Closes the underside of a dancing robot speaker and carries its legs. Datum: centre plane x 0, y rearwards, z above the desk (mm). Hip servos: axes x ±19, y 0; bosses Ø11.8 down to z 58.8; ear faces z 67.1 with 2 mm screws at y −8.5 and 19.5; cases 12.2 wide, tops z 85.5. Shell: skirt inside 65.6 wide, y −34 to 27.2, ledge z 63.2. Frame feet: z 66.5, 1.7 mm screws at x ±30.2, y −7 and 9, Ø1.6 holes for locating pegs between them at y 1. Battery tray: underside z 86, with a 1 mm key under it, 1.5 deep, at y 4.6, from x −12.5 to 12.5, between the servo cases. Main board: 46 wide, y −22.6 to −21, edge z 60.9; USB-C at x 0, card at x 13.5. Speaker socket: 5.9 wide, mouth y 23, underside z 68.2. Legs: tops z 57.9, turning ±40°; leads with 5.5 × 3.2 plugs rise 13 ahead of each axis. Per leg: 67 N pull, 50 N push. Indoors. 100,000 a year.

Many small fixings at set heights suit one ABS moulding: a 1.5 mm plate with a rim up to z 63.2 on which the shell stands.

Each servo boss is piloted in a 12 mm bore, and its ears are screwed to two posts. Between the servos, two walls, 1.6 mm thick at the plate and 1.1 at the top, rise to z 86. That is 0.5 mm above the servo cases, so the tray's load misses them. Thicker at the foot than the plate, they may leave sink marks on its underside. Cross ribs tie these walls and the frame's posts to the rim.

Under the plate, broken rings 14 to 19 mm across reach down to z 58.25. A knocked leg closes the 0.35 mm gap and lands there, which limits how far the servo shaft bends.

The leads swing in arcs of ±40° at 13 mm radius. The slots are 4.2 mm wide, so a plug passes with its 3.2 mm side across. Grooved guides hold the board's lower corners, a fork locates the speaker socket, which hot-melt holds against the plug's pull, and a scoop lets a fingertip reach the card.

The model, in CadQuery:

```python
"""Torso floor."""

import math
import cadquery as cq

WALL, RIB = 1.5, 1.1
DRAFT = 0.6  # degrees, on ribs, bosses and flat sides
PLAY, FIT, SEAT, LEAD_IN = 0.2, 0.1, 0.05, 0.3  # running and slip clearance a side, gap in a bonded or drawn-up seat, entry chamfer
HIP_X, HIP_Z, HIP_RANGE = 19, 58.8, (-40, 40)
PILOT = {2: 1.6, 1.7: 1.35}
BOSS = {2: 4.1, 1.7: 3.6}
WEB = 1.2  # walls and roof of the card scoop
SERVO_BOSS = 11.8
EAR_HOLES = (-8.5, 19.5)
EAR_FACE = 8.3
LEG_TOP = 57.9
LEAD_RADIUS = 13
FLOOR_SLOT = 4.2
THRUST_PADS = (7, 9.5)
THRUST_GAP = 0.35
THRUST_WAY = 5.2
TORSO_ROWS = [(52, 34.2, -35.4, 28.6, 1.5), (70, 33.9, -35.1, 28.3, 1.5), (82, 33.7, -34.6, 28.1, 1.7), (92, 33.5, -33.8, 27.9, 2.2),
              (100, 33.35, -32.5, 27.75, 3), (107, 33.2, -30.7, 27.6, 4.6), (112, 33.1, -28.3, 27.5, 7), (116, 32.9, -25.1, 27.3, 10.5),
              (118.2, 32.2, -22.4, 26.9, 13), (119.5, 30, -20, 25.7, 14), (120.3, 24.5, -17, 22, 10), (120.7, 17, -14.3, 16.5, 7)]
SIDE_BOW = 0.03
BACK_BOW = 1.2
FLOOR_Z = 59.2
FLOOR_RIM = 63.2
SKIRT = 1.3
FLOOR_TOP = FLOOR_Z + WALL
CELL_Y = 4.6
CELL_Z = 87.2
TRAY_THICK, TRAY_KEY, TRAY_WALL_X, TRAY_NOSE_X, CROSS_RIBS = 1.2, 1.5, 11.9, 6.5, (-7, 6.5, 19.5)
FRAME_ENDS = (-14.4, 23.6)
FRAME_FOOT = 66.5
FRAME_SCREWS = [(s * 30.2, y) for s in (1, -1) for y in (-7, 9)]
FRAME_PEGS, FRAME_PEG_D = [(s * 30.2, 1) for s in (1, -1)], 1.5
BOARD_Y, BOARD_Z, BOARD_SIZE, BOARD_THICK = -21, 60.9, (46, 47), 1.6
GUIDE_TOP = 64.5
USB_X = 0
USB_SHELL = (8.94, 3.26, 7.3)
OVERHANG = 1.1
USB_GRIP = (12.8, 7, 2)  # room for a USB Type-C plug's grip, 12.35 x 6.5
CARD_X = 13.5
CARD_SHELL = (13.85, 1.68, 15.95)
CARD_INSET = 0.8
CARD_SCOOP, CARD_SCOOP_Y = (13, 8, 1), -25.2  # room for a fingertip
SPEAKER_SOCKET = (5.9, 7.6, 4.8)
SPEAKER_SOCKET_AT = (23, 68.2)
BIG = 300
SIDES = (1, -1)
BOARD_FACE = BOARD_Y - BOARD_THICK
TRAY_Z = CELL_Z - TRAY_THICK


def post(tip, root, d, draft=DRAFT):
    """A round boss or core pin, d across at its tip and wider toward its root."""
    tip = cq.Vector(tip)
    way = cq.Vector(root) - tip
    if not draft:
        return cq.Solid.makeCylinder(d / 2, way.Length, tip, way)
    return cq.Solid.makeCone(d / 2, d / 2 + way.Length * math.tan(math.radians(draft)), way.Length, tip, way)


def rib(axis, tip, root, first, second, draft=DRAFT):
    """A rib or pocket along an axis; first and second are its spans on the other two axes at the tip."""
    k, ends = "XYZ".index(axis), []
    for level, more in ((tip, 0), (root, abs(root - tip) * math.tan(math.radians(draft)))):
        (a, b), (c, d) = ((min(span) - more, max(span) + more) for span in (first, second))
        ends.append([(*p[:k], level, *p[k:]) for p in ((a, c), (b, c), (b, d), (a, d))])
    flanks = [[ends[0][i - 1], ends[0][i], ends[1][i], ends[1][i - 1]] for i in range(4)]
    faces = [cq.Face.makeFromWires(cq.Wire.makePolygon(corners, close=True)) for corners in ends + flanks]
    return cq.Solid.makeSolid(cq.Shell.makeShell(faces))


def about(middle, size):
    return middle - size / 2, middle + size / 2


def hole(mouth, way, d, depth):
    """A cored hole, d across at its mouth, with a lead-in; a deep one has draft."""
    mouth, way, draft = cq.Vector(mouth), cq.Vector(way), DRAFT * (depth > 4)
    pin = post(mouth + way * depth, mouth, d - 2 * depth * math.tan(math.radians(draft)), draft)
    return pin.fuse(post(mouth + way * (LEAD_IN + SEAT), mouth - way * SEAT, d - 2 * SEAT, 45))


def running(lengths):
    """Running totals, from 0."""
    run = [0]
    for length in lengths:
        run.append(run[-1] + length)
    return run


def eased(rows, count):
    """Rows at even steps, on curves that pass through the given ones and never overshoot them."""
    steps = [math.hypot(b[0] - a[0], max(abs(v - u) for u, v in zip(a[1:4], b[1:4]))) for a, b in zip(rows, rows[1:])]
    rates = [[(v - u) / h for u, v in zip(a, b)] for a, b, h in zip(rows, rows[1:], steps)]
    slopes = [rates[0], *([2 * p * q / (p + q) if p * q > 0 else 0 for p, q in zip(a, b)] for a, b in zip(rates, rates[1:])), rates[-1]]
    run, out = running(steps), []
    for i in range(count):
        s = run[-1] * i / (count - 1)
        k = min(sum(r <= s for r in run), len(steps)) - 1
        h, t = steps[k], (s - run[k]) / steps[k]
        out.append([(1 + 2 * t) * (1 - t) ** 2 * a + t * (1 - t) ** 2 * h * p + t * t * (3 - 2 * t) * b + t * t * (t - 1) * h * q
                    for a, b, p, q in zip(rows[k], rows[k + 1], slopes[k], slopes[k + 1])])
    return out


def quarter(a, b, full_a, full_b, count):
    """Evenly spaced points from (a, 0) to (0, b). Fullness 2 is an ellipse, 8 nearly square."""
    fine = [(a * math.cos(t) ** (2 / full_a), b * math.sin(t) ** (2 / full_b)) for t in (k * math.pi / 600 for k in range(300))] + [(0, b)]
    run, points = running(map(math.dist, fine, fine[1:])), []
    for k in range(count):
        s = run[-1] * k / count
        i = sum(r <= s for r in run) - 1
        points.append(tuple(p + (q - p) * (s - run[i]) / (run[i + 1] - run[i]) for p, q in zip(fine[i], fine[i + 1])))
    return points + [(0, b)]


def oval(quarters, count, start=0):
    """A closed outline from four quarters, anticlockwise, count points in each."""
    q = [quarter(*sizes, count) for sizes in quarters]
    points = [*q[0][:-1], *((-u, v) for u, v in q[1][:0:-1]), *((-u, -v) for u, v in q[2][:-1]), *((u, -v) for u, v in q[3][:0:-1])]
    return points[start:] + points[:start]


def ring(points):
    return cq.Wire.assembleEdges([cq.Edge.makeSpline(points, periodic=True, parameters=list(range(len(points) + 1)))])


def ruled(*loops):
    return cq.Solid.makeLoft([ring(loop) for loop in loops], True)


def lofted(loops, grow=0.0):
    """A smooth solid through level loops of points, larger all round by grow."""
    if grow:
        moved = []
        for k, loop in enumerate(loops):
            below, above = loops[max(k - 1, 0)], loops[min(k + 1, len(loops) - 1)]
            moved.append([p + (loop[(i + 1) % len(loop)] - loop[i - 1]).cross(above[i] - below[i]).normalized() * grow for i, p in enumerate(loop)])
        moved[0] = [cq.Vector(p.x, p.y, loops[0][0].z - grow) for p in moved[0]]
        moved[-1] = [cq.Vector(p.x, p.y, loops[-1][0].z + grow) for p in moved[-1]]
        loops = moved
    return cq.Solid.makeLoft([ring(loop) for loop in loops])


def torso_loop(z, half, front, back, bow):
    return [cq.Vector(half * u * (1 - SIDE_BOW * v * v), front + (back - front) * (1 + v) / 2 + u * u * (bow * (1 - v) ** 2 - BACK_BOW * (1 + v) ** 2) / 4, z)
            for u, v in oval([(1, 1, 8, 8)] * 4, 12, 12)]


def torso_body(grow=0.0):
    return lofted([torso_loop(*row) for row in eased(TORSO_ROWS, 30)], grow)


def floor_loop(z, inset):
    (z0, *low), (z1, *high) = TORSO_ROWS[:2]
    half, front, back, bow = (a + (b - a) * (z - z0) / (z1 - z0) for a, b in zip(low, high))
    return torso_loop(z, half - inset, front + inset, back - inset, bow)


def card_scoop():
    wide, deep, corner = CARD_SCOOP
    return (
        cq.Workplane("XY", origin=(CARD_X, CARD_SCOOP_Y, FLOOR_Z))
        .placeSketch(cq.Sketch().rect(wide, deep).vertices().fillet(corner))
        .extrude(BOARD_Z + CARD_INSET - FLOOR_Z, taper=2)
    )


def floor_ribs():
    """Two tall walls beside the hip servos carry the cell tray; cross ribs tie them, the servos' posts and the frame's to the rim."""
    (front, middle, rear), edge = CROSS_RIBS, FRAME_SCREWS[0][0] + 1
    ribs = [rib("Z", FRAME_FOOT, FLOOR_TOP, about(0, 2 * reach), about(y, RIB)) for y, reach in ((front, edge), (middle, TRAY_WALL_X), (rear, edge - 1))]
    for s in SIDES:
        spans = [(about(s * TRAY_WALL_X, RIB), (front - RIB / 2, FRAME_ENDS[1])), ((s * TRAY_NOSE_X, s * TRAY_WALL_X), about(front, RIB)), (about(s * TRAY_NOSE_X, RIB), (FRAME_ENDS[0], front + RIB / 2))]
        ribs += [rib("Z", TRAY_Z, FLOOR_TOP, *span) for span in spans]
        ribs.append(rib("Z", FRAME_FOOT, FLOOR_TOP, (s * (FRAME_SCREWS[0][0] - FRAME_PEG_D / 2), s * edge), [y for _, y in FRAME_SCREWS[:2]]))
    return cq.Workplane("XY").newObject(ribs)


def speaker_socket_nest():
    """A fork that locates the speaker's socket, and a wall that takes the plug's push; hot-melt takes its pull."""
    (wide, deep, high), (mouth, seat) = SPEAKER_SOCKET, SPEAKER_SOCKET_AT
    return (
        cq.Workplane(obj=rib("Z", seat + high, FLOOR_TOP, about(0, wide + 4), about(CROSS_RIBS[2], RIB + 0.2)))
        .cut(rib("Z", seat, seat + high, about(0, wide + FIT), about(CROSS_RIBS[2], 3), 2))
        .union(rib("Z", seat + WALL, FLOOR_TOP, about(0, wide), (mouth - deep - RIB - SEAT, mouth - deep - SEAT)))
        .union(rib("Z", seat, FLOOR_TOP, about(0, RIB), (mouth - deep - RIB / 2, mouth - 1)))
    )


def lead_slot(s):
    """An arc-shaped slot about a hip, with round ends."""
    def at(radius, angle):
        t = math.radians(270 + angle)
        return s * HIP_X + radius * math.cos(t), radius * math.sin(t)

    (start, end), (inner, outer) = HIP_RANGE, about(LEAD_RADIUS, FLOOR_SLOT)
    middle = (start + end) / 2
    return (
        cq.Workplane("XY", origin=(0, 0, FLOOR_Z))
        .moveTo(*at(outer, start))
        .threePointArc(at(outer, middle), at(outer, end))
        .tangentArcPoint(at(inner, end), relative=False)
        .threePointArc(at(inner, middle), at(inner, start))
        .tangentArcPoint(at(outer, start), relative=False)
        .close()
        .extrude(WALL)
    )


board_half = BOARD_SIZE[0] / 2
floor = (
    cq.Workplane(obj=torso_body(-SKIRT - FIT))
    .intersect(cq.Workplane("XY", origin=(0, 0, FLOOR_Z)).rect(BIG, BIG).extrude(FLOOR_RIM - FLOOR_Z))
    .cut(ruled(floor_loop(FLOOR_TOP, SKIRT + 1.7), floor_loop(FLOOR_RIM + 1, SKIRT + 1.5)))
    .union(floor_ribs())
    .union(speaker_socket_nest())
    .cut(rib("Z", TRAY_Z - TRAY_KEY - PLAY, TRAY_Z, about(0, 2 * HIP_X), about(CELL_Y, RIB + 2 * FIT), 5))  # notches for the tray's key
)
for s in SIDES:
    for y in EAR_HOLES:
        floor = floor.union(post((s * HIP_X, y, HIP_Z + EAR_FACE), (s * HIP_X, y, FLOOR_TOP), BOSS[2]))
        floor = floor.cut(hole((s * HIP_X, y, HIP_Z + EAR_FACE), (0, 0, -1), PILOT[2], 6.7))
    floor = floor.cut(hole((s * HIP_X, 0, FLOOR_TOP), (0, 0, -1), SERVO_BOSS + 2 * FIT, 2))
    # guide for the main board's edge
    floor = floor.union(rib("Z", GUIDE_TOP, FLOOR_TOP, (s * (board_half - 1.2), s * (board_half + 1.5)), about(BOARD_Y - BOARD_THICK / 2, BOARD_THICK + 2.7)))
    floor = floor.cut(rib("Z", BOARD_Z, GUIDE_TOP, (s * (board_half - 3), s * (board_half + PLAY)), about(BOARD_Y - BOARD_THICK / 2, BOARD_THICK + 2 * FIT), 1))
for x, y in FRAME_SCREWS:
    floor = floor.union(post((x, y, FRAME_FOOT), (x, y, FLOOR_TOP), BOSS[1.7]))
    floor = floor.cut(hole((x, y, FRAME_FOOT), (0, 0, -1), PILOT[1.7], 5.8))
for x, y in FRAME_PEGS:  # pilots of the frame
    floor = floor.union(post((x, y, FRAME_FOOT + 2.5), (x, y, FRAME_FOOT), FRAME_PEG_D - 0.5, 5))

# pads on which a knocked leg lands, so that the servo's shaft bends no further
hips = [(s * HIP_X, 0) for s in SIDES]
pad_height = LEG_TOP + THRUST_GAP - FLOOR_Z
pads = (
    cq.Workplane("XY", origin=(0, 0, FLOOR_Z))
    .pushPoints(hips).circle(THRUST_PADS[1]).extrude(pad_height)
    .pushPoints(hips).circle(THRUST_PADS[0]).cutBlind(pad_height)
    .pushPoints(hips).rect(2 * THRUST_PADS[1] + 1, THRUST_WAY).cutBlind(pad_height)
    .pushPoints(hips).rect(THRUST_WAY, 2 * THRUST_PADS[1] + 1).cutBlind(pad_height)
)
floor = floor.union(pads)

for s in SIDES:  # the ankle leads swing in these slots
    floor = floor.cut(lead_slot(s))

usb = cq.Workplane("XY", origin=(USB_X, BOARD_FACE - USB_SHELL[1] / 2, FLOOR_Z))
floor = floor.cut(usb.rect(USB_SHELL[0] + 2 * PLAY, USB_SHELL[1] + 2 * PLAY).extrude(WALL).edges("|Z").fillet(1.2))
usb = cq.Workplane("XY", origin=(USB_X, BOARD_FACE - USB_SHELL[1] / 2, FLOOR_Z))
floor = floor.cut(usb.rect(*USB_GRIP[:2]).extrude(BOARD_Z - OVERHANG - FLOOR_Z).edges("|Z").fillet(USB_GRIP[2]))

hood = (BOARD_FACE - CARD_SHELL[1] - 2 * PLAY, CARD_SCOOP_Y - CARD_SCOOP[1] / 2 - WEB)
floor = floor.union(rib("Z", BOARD_Z + CARD_INSET + WEB, FLOOR_TOP, about(CARD_X, CARD_SCOOP[0] + 2 * WEB), hood))
floor = floor.cut(card_scoop())

result = floor
```
